We need a replaceable marking point, 1,000 a year, that is driven into sheet metal to leave a centre mark, usually 0.5 mm deep and at worst 1.5 mm in stainless steel, which pushes back at about 2,000 MPa over the mark's area; the load should stay near 16 kN. It plugs into a steel body that yields at about 1,500 MPa: taking the body's front face as datum, the tip stands 23 mm ahead, and behind lies a ground 6.00 mm socket, 28 mm deep, with a 0.5 mm mouth chamfer in a square seat 9.6 mm across.

A radial M4 screw with a 90° cone and a 0.8 mm flat tip, its axis 21 mm behind the face, must hold the point against its seat and pull it out of the sheet, and has to close to within 2.4 mm of the socket's axis; the point should fit at any angle and be no wider than 12.7 mm.

The tip must stay sharp under about 2,000 MPa, so the point is M2 high-speed steel at 61 HRC, turned from rod, then ground and polished.

- **Cone:** 90° with a 0.2 mm tip. At 1.5 mm deep it is 3.2 mm across, 8.0 mm², which gives 16 kN. A 120° cone would need about 46 kN.
- **Foot:** the 8 mm side flares to 9.2 mm through a 0.6 mm radius. Outside the chamfered mouth that seats on 28 mm² at 570 MPa. A plain 8 mm shoulder would leave 11.8 mm² and 1,360 MPa, too near the body's yield.
- **Shank:** 5.99 mm, so it slides in with 0.01 mm of play. It is 26 mm long and stops 2 mm short of the socket's end, so the foot always seats first.
- **Vee:** 3 mm wide and 0.9 mm deep, centred 0.4 mm ahead of the screw. The cone touches only the rear flank and draws the foot back. The screw's tip stops 2.3 mm from the axis. The vee runs all round, so the angle does not matter.

The model, in build123d:

```python
"""Point."""

from math import radians, tan
from build123d import *

POINT_D, POINT_L, CONE_ANGLE, TIP_D = 8, 23, 90, 0.2
CONE_H = (POINT_D - TIP_D) / 2 / tan(radians(CONE_ANGLE / 2))
FOOT_D, FOOT_H, FOOT_BLEND = 9.2, 0.4, 0.6
SOCKET_D = 6
SHANK_D, SHANK_L, SHANK_CHAMFER, SHANK_FILLET = SOCKET_D - 0.01, 26, 0.5, 0.5
VEE_W, VEE_DEPTH, VEE_OFFSET = 3, 0.9, 0.4  # the point screw's cone bears on the rear flank and draws the foot onto its seat
HOLE_Z = 41.5
GROOVE_PITCH = 20.5
GRIP_Z = HOLE_Z - GROOVE_PITCH  # the point screw's axis, behind the body's front face
VEE = (GRIP_Z - VEE_OFFSET, VEE_W, VEE_DEPTH, VEE_DEPTH)  # in the point's shank


def rims(part, z):
    """The circular edges at that height, smallest first."""
    return part.edges().filter_by(GeomType.CIRCLE).filter_by_position(Axis.Z, z - 0.01, z + 0.01).sort_by(SortBy.RADIUS)


def groove_outline(radius, middle, width, depth, ramp):
    """Radius and height of a groove's corners, rising."""
    low, high = middle - width / 2, middle + width / 2
    return [(radius, low), (radius - depth, low + ramp), (radius - depth, high - ramp), (radius, high)]


foot, side = FOOT_D / 2, POINT_D / 2
with BuildPart() as point:
    with BuildSketch(Plane.XZ):
        with BuildLine():
            Polyline((foot, -FOOT_H), (foot, 0), (SHANK_D / 2, 0), (SHANK_D / 2, SHANK_L), (0, SHANK_L), (0, -POINT_L),
                     (TIP_D / 2, -POINT_L), (side, CONE_H - POINT_L), (side, -FOOT_H - FOOT_BLEND))
            RadiusArc((side, -FOOT_H - FOOT_BLEND), (foot, -FOOT_H), FOOT_BLEND)
        make_face()
        Polygon(*groove_outline(SHANK_D / 2, *VEE), align=None, mode=Mode.SUBTRACT)
    revolve(axis=Axis.Z)
    chamfer(rims(point, SHANK_L), SHANK_CHAMFER)
    fillet(rims(point, 0)[0], SHANK_FILLET)

result = point.part
```
